A lever mechanism works in the top of an iron housing, in a room full of lint and enamel dust, and its opening must be closed but easy to reach for service. The housing's flat, machined rim measures 112 × 170 mm outside and 88 × 142 mm inside, with M5 threads at the corners of a 100 × 156 mm rectangle about the same centre; the highest moving piece stays 22 mm below the rim. Nothing loads the cover in work, and 80 are needed a year.

The mechanism stays 22 mm below the rim, so the cover needs no dome or raised edge. A flat sheet will do, laser-cut from 3 mm DC01, with no bending and no tool.

It is as large as the rim, 112 × 170 mm. It therefore lies on 12 mm of iron along the sides and 14 mm at the ends, and steel on a machined face leaves dust little way in. There is no gasket to lose when the cover comes off for service.

Four 5.5 mm holes match the threads. Their 0.5 mm of play takes up small errors between sheet and casting. The corners are rounded to 2 mm and the edges tumbled, because the cover is handled. Powder coating keeps it from rusting. It weighs 112 × 170 × 3 mm × 7.85 g/cm³ = 0.45 kg, so one hand lifts it.

CAD program (FreeCAD, mm):

```python
"""Head lid."""

import FreeCAD as App
import Part
from FreeCAD import Vector

HEAD_BOX_L = 170
HEAD_HALF = 56
HEAD_LID_HOLES, LID_T = (100, 156), 3


def grid(across, up):
    """The four corners of a rectangle."""
    return [Vector(x * across / 2, y * up / 2, 0) for x in (-1, 1) for y in (-1, 1)]


w = 2 * HEAD_HALF
h = HEAD_BOX_L
t = LID_T
hole = 5.5
places = grid(*HEAD_LID_HOLES)
r = 2

piece = Part.makeBox(w, h, t, Vector(-w / 2, -h / 2, 0))
piece = piece.makeFillet(r, [e for e in piece.Edges if e.BoundBox.ZLength > t / 2])
piece = piece.cut([Part.makeCylinder(hole / 2, t, p) for p in places])

result = piece
Part.show(result)
```
